- Upper shell of a toy quadcopter, with its power button. Origin: centre of the hull's rim; x aft, z up.
- Rotor rings: 37 mm outside, axes (±23.5, ±27), rising past the shell. Guard clips begin at y ±25.
- Four sensor sleeves, 4 mm round, lie half above the rim: mouths x ±33.8, y ±26.3, 6.2 long.
- Board: top z −0.25. Plugs push it upward at (±5.25, ±13.45).
- Screws from below, 1.4 mm: x −17.6 and 19.8 through the board, to z 3; (0, ±12) through ledges at z −4.2 in 3.2 mm sockets, to z 0.5.
- Switch: (16.4, 0), knob top z 2.25, 1.6 N, 0.25 mm travel.
- Aerial: up to z 6.2 at y 4.6, x −20.5 to 5.5.
- Load: 20 N down at (7.6, 0).
- Room up to z 14. Indoors; 100,000 a year.

A visible shell with a springy button suits ABS, injection moulded and sprayed silver. The wall is 1 mm, and the plan is cut back 0.2 mm from the rotor rings.

The button is a tongue of the roof itself: a 0.5 mm keyhole slit leaves a disc 6.6 mm across on a neck 3.8 wide and 0.9 thick. A plunger under it stops 0.15 mm above the switch. That gap is small, so the tail's screw boss stands on the board right beside the switch and few tolerances add up.

All four bosses are 3 mm near the foot with 1.1 mm pilots. The pilots are cored right up to the roof so that the paint shows no sink. Two ribs hang 0.1 mm over the board at y ±12 and take the push of the plugs. Half-round seats in the rim close over the sleeves, and a small hood covers the one at the tail. Whether the thin roof takes 20 N is still to be tested.

CAD program (CadQuery, mm):

```python
"""Canopy. Here z = 0 is the ground under the aircraft's feet; the hull's rim, the brief's z = 0, lies at z = 21."""

import math
import cadquery as cq

DRAFT = 1  # degrees, on all walls but those named below
LEAN = math.tan(math.radians(DRAFT))
ROTOR_X, ROTOR_Y = 23.5, 27
ROTOR_SPOTS = [(-ROTOR_X, -ROTOR_Y), (-ROTOR_X, ROTOR_Y), (ROTOR_X, ROTOR_Y), (ROTOR_X, -ROTOR_Y)]
SEAM = 21  # underside of the rings, top of the hull, rim of the canopy
RING_R = 18.5
HULL_Z = 14.5
WING_Y = 24.8
PILOT_D = 1.1
BOSS_D = 3
BOSS_Z = 16.8  # the two bosses under the wings stand on ledges in the hull's collars
PILOT_TOPS = [26, 26, 31, 27.9]  # wings, nose, tail: each boss is cored up to the roof, so that the paint shows no sink
BELLY_SCREWS = [(0, 12), (0, -12)]
END_SCREWS = [(-17.6, 0), (19.8, 0)]  # these clamp the board between the hull's collars and the canopy's bosses
LEAD_T = 0.5
SLEEVE_D = 4
SLEEVE_L = 6.2
END_REACH, SIDE_REACH = 33.8, 26.3  # mouths of the sleeves
LEVEL_EYES = [(0, END_REACH), (90, SIDE_REACH), (180, END_REACH), (270, SIDE_REACH)]  # tail, right, nose, left
BOARD_TOP = SEAM - LEAD_T / 2  # the level emitters' leads lie on it
STOP_W, STOP_REACH, STOP_GAP = 1.1, 2.6, 0.1  # ribs over the board take the push of the motors' plugs
SWITCH_X = 16.4
SWITCH_H = 2.5
CANOPY_WALL = 1
CANOPY_GAP = 0.2  # to the rings
SPINE = [  # x, half width at the foot, half width and height of the shoulder, height of the crest, how round the shoulder is
    (-32.7, 1.4, 0.8, 22.1, 22.3, 1),
    (-31.7, 4.4, 2.4, 23.9, 24.5, 1),
    (-29.7, 6.7, 3.7, 25.8, 26.7, 1),
    (-26.7, 8, 4.4, 27.6, 28.7, 1),
    (-23.5, 9.2, 4.8, 29.2, 30.3, 0.9),
    (-18, 12.6, 5.7, 31, 32.1, 0.6),
    (-12, 16.4, 7.1, 31.9, 33.1, 0.15),
    (-5, 14.6, 6.2, 32.3, 33.3, 0),
    (3, 12.1, 5.3, 31.8, 32.6, 0),
    (12, 9.5, 4.5, 30.4, 31, 0),
    (20, 7.5, 4.2, 28.5, 29, 0),
    (25.5, 6.3, 4.2, 26.9, 27.4, 0),
    (29, 5.6, 4.3, 25.6, 26.1, 0),
    (31.2, 4.5, 3.6, 24, 24.4, 0),
    (32.1, 1.5, 1.1, 21.9, 22.2, 0),
]
WING_Z, WING_FALL, WING_ARCH, WING_CORNER = 29.2, 0.18, 80, 1.2  # ridge, slope to the tips, radius fore and aft
WING_SIDE = [(-14, 28), (14, 28), (21, 10.2), (28.2, 5.7), (28.9, 3.4)]
HOOD, HOOD_H = [(30.5, 4.5), (33, 2.7)], 2.9  # x and half width of the deck that tapers over the tail's emitter
BUTTON_X, BUTTON_R, NECK_W, NECK_X = 14.2, 3.3, 3.8, 9.7
SLIT_W = 0.5  # wide enough for a blade of the mould
NECK_T, NECK_FROM, NECK_TO = 0.9, 6, 13.5  # the neck and the roof ahead of it are thinned from below to the least wall that fills
PLUNGER_D, PLUNGER_GAP = 1.6, 0.15


def both_sides(side):
    """An outline from its +y half."""
    return [*side, *[(x, -y) for x, y in reversed(side)]][::-1]


def turned(profile):
    """A solid of revolution about Z from (radius, height) corners."""
    return cq.Workplane("XZ").polyline(profile).close().revolve(360, (0, 0, 0), (0, 1, 0))


def even(rows, count, columns):
    """Rows at even steps along smooth curves through the given ones; the steps are measured in those columns."""
    steps = [math.hypot(*(b[i] - a[i] for i in columns)) for a, b in zip(rows, rows[1:])]
    rates = [[(v - u) / h for u, v in zip(a, b)] for a, b, h in zip(rows, rows[1:], steps)]
    slopes = [rates[0], *([(p * k + q * h) / (h + k) for p, q in zip(a, b)] for a, b, h, k in zip(rates, rates[1:], steps, steps[1:])), rates[-1]]
    out = []
    for i in range(count):
        s, k = i * sum(steps) / (count - 1), 0
        while k < len(steps) - 1 and s > steps[k]:
            s, k = s - steps[k], k + 1
        t, h = s / steps[k], steps[k]
        out.append([(1 + 2 * t) * (1 - t) ** 2 * a + t * (1 - t) ** 2 * h * p + t * t * (3 - 2 * t) * b + t * t * (t - 1) * h * q for a, b, p, q in zip(rows[k], rows[k + 1], slopes[k], slopes[k + 1])])
    return out


def saddles():
    """The four half-round seats in the canopy's rim that close over the level sleeves."""
    bores = cq.Workplane()
    for turn, reach in LEVEL_EYES:
        bore = cq.Workplane("YZ", origin=(reach + 1, 0, SEAM)).circle(SLEEVE_D / 2).extrude(-SLEEVE_L)
        bores = bores.union(bore.rotate((0, 0, 0), (0, 0, 1), turn))
    return bores


def spine_body(inset):
    """The canopy's spine from nose to tail, or with an inset the room in it: a crown between two flanks."""
    low, rows = SEAM - 0.3 - inset / 2, even(SPINE, 30, (0, 2, 4))
    sections = []
    for k, (x, foot, wide, high, crest, blend) in enumerate(rows):
        before, after = rows[max(k - 1, 0)], rows[min(k + 1, len(rows) - 1)]
        rise = math.atan2(after[4] - before[4], after[0] - before[0])
        step = inset * math.cos(rise)
        foot -= step * math.hypot(1, (foot - wide) / (high - SEAM))
        wide, high, crest = wide - 0.75 * step, high - 0.9 * step, crest - step
        run = 0.85 * (foot - wide)
        knee = cq.Vector(wide + run, high - run * math.tan(2 * math.atan2(crest - high, wide)))
        middle = cq.Vector(wide + foot, high + low) * 0.5
        bend = middle + (knee - middle) * blend
        sections.append(
            cq.Workplane("YZ", origin=(x + inset * math.sin(rise), 0, 0))
            .bezier([(foot, low), (bend.x, bend.y), (wide, high)])
            .bezier([(wide, high), (0, 2 * crest - high), (-wide, high)])
            .bezier([(-wide, high), (-bend.x, bend.y), (-foot, low)])
            .close()
            .val()
        )
    return cq.Workplane(obj=cq.Solid.makeLoft(sections))


def wing_body(inset):
    """Both wings: they fall toward their tips and arch fore and aft."""
    ridge, span = WING_Z - inset * 1.05, WING_Y + 0.25
    axis_z = WING_Z - WING_ARCH
    tip = ridge - span * WING_FALL
    section = (
        cq.Sketch()
        .polygon([(span, HULL_Z), (span, tip), (0, ridge), (-span, tip), (-span, HULL_Z), (span, HULL_Z)])
        .vertices(">>Y[1]")
        .fillet(1.5)
    )
    wings = (
        cq.Workplane("YZ")
        .placeSketch(section)
        .revolve(50, (0, axis_z, 0), (1, axis_z, 0))
        .rotate((0, 0, axis_z), (0, 1, axis_z), -25)
    )
    plan = cq.Workplane("XY", origin=(0, 0, SEAM - 1)).polyline(both_sides(WING_SIDE)).close()
    if inset:
        plan = plan.offset2D(-inset, "intersection")
    return wings.intersect(plan.extrude(WING_Z - SEAM + 2, taper=2 * DRAFT))


def canopy_body(inset):
    """Spine and wings, trimmed to the space between the rings."""
    plan = (
        cq.Sketch()
        .rect(2 * END_REACH + 2, 2 * (WING_Y - inset * 1.1))
        .push(ROTOR_SPOTS)
        .circle(RING_R + CANOPY_GAP + inset * 1.1, mode="s")
        .reset()
        .vertices(">Y or <Y")
        .fillet(max(WING_CORNER - inset, 0.4))
    )
    space = cq.Workplane("XY", origin=(0, 0, SEAM)).placeSketch(plan).extrude(14, taper=DRAFT)
    return spine_body(inset).union(wing_body(inset)).intersect(space)


def button_slit():
    """The keyhole slit that leaves the button hanging on its neck."""

    def keyhole(grow):
        neck = cq.Workplane("XY", origin=(NECK_X, 0, WING_Z)).box(
            BUTTON_X - NECK_X, NECK_W + 2 * grow, 6, centered=(False, True, True)
        )
        return cq.Workplane("XY", origin=(BUTTON_X, 0, WING_Z)).circle(BUTTON_R + grow).extrude(3, both=True).union(neck)

    return keyhole(SLIT_W).cut(keyhole(0))


def bosses():
    """Under the canopy: four screw bosses, the ribs that stop the board, and the button's plunger, all running up into the roof."""
    posts = cq.Workplane()
    flare = 2 * 12 * math.tan(math.radians(DRAFT / 2))
    for x, y in BELLY_SCREWS:
        posts = posts.union(
            cq.Workplane("XY", origin=(x, y, BOARD_TOP + STOP_GAP))
            .rect(2 * STOP_REACH, STOP_W)
            .workplane(offset=12)
            .rect(2 * STOP_REACH + flare, STOP_W + flare)
            .loft(ruled=True)
        )
    for (x, y), foot, top in zip(BELLY_SCREWS + END_SCREWS, [BOSS_Z] * 2 + [BOARD_TOP] * 2, PILOT_TOPS):
        pilot = top - foot
        boss = turned([(0, 0), (BOSS_D / 2 - 0.15, 0), (BOSS_D / 2, 0.3), (BOSS_D / 2 + 0.2, 20), (0, 20)])
        core = turned([(0, 0), (PILOT_D / 2 + 0.15, 0), (PILOT_D / 2, 0.3), (PILOT_D / 2 - pilot * LEAN / 2, pilot), (0, pilot)])
        posts = posts.union(boss.rotate((0, 0, 0), (0, 0, 1), 180).translate((x, y, foot)))
        posts = posts.cut(core.rotate((0, 0, 0), (0, 0, 1), 180).translate((x, y, foot)))
    plunger = turned([(0, 0), (PLUNGER_D / 2, 0), (PLUNGER_D / 2 + 0.12, 12), (0, 12)])
    return posts.union(plunger.translate((SWITCH_X, 0, BOARD_TOP + SWITCH_H + PLUNGER_GAP)))


def canopy_room():
    return (
        cq.Workplane("XY", origin=(NECK_FROM, 0, WING_Z - 2))  # the relief under the button's neck
        .box(NECK_TO - NECK_FROM, NECK_W + SLIT_W, 5, centered=(False, True, False))
        .intersect(spine_body(NECK_T))
        .union(canopy_body(CANOPY_WALL))
        .cut(bosses())
    )


def canopy_skin():
    """The canopy's outside, with the hood over the tail's emitter."""
    (front_x, front_half), (rear_x, rear_half) = HOOD
    front = (
        cq.Workplane("YZ", origin=(front_x, 0, SEAM))
        .moveTo(front_half, 0)
        .ellipseArc(front_half, HOOD_H, 0, 180)
        .close()
    )
    rear = (
        cq.Workplane("YZ", origin=(rear_x, 0, SEAM))
        .moveTo(rear_half, 0)
        .ellipseArc(rear_half, HOOD_H, 0, 90)
        .ellipseArc(rear_half, HOOD_H, 90, 180)
        .close()
    )
    hood = cq.Solid.makeLoft([front.val(), rear.val()])
    return canopy_body(0).union(cq.Workplane(obj=hood))


below_seam = cq.Workplane("XY", origin=(0, 0, SEAM - 10)).box(
    2 * END_REACH, 2 * WING_Y, 10, centered=(True, True, False)
)
canopy = (
    bosses()
    .intersect(below_seam)
    .union(canopy_skin())
    .cut(canopy_room())
    .cut(saddles())
    .cut(button_slit())
)

result = canopy
```
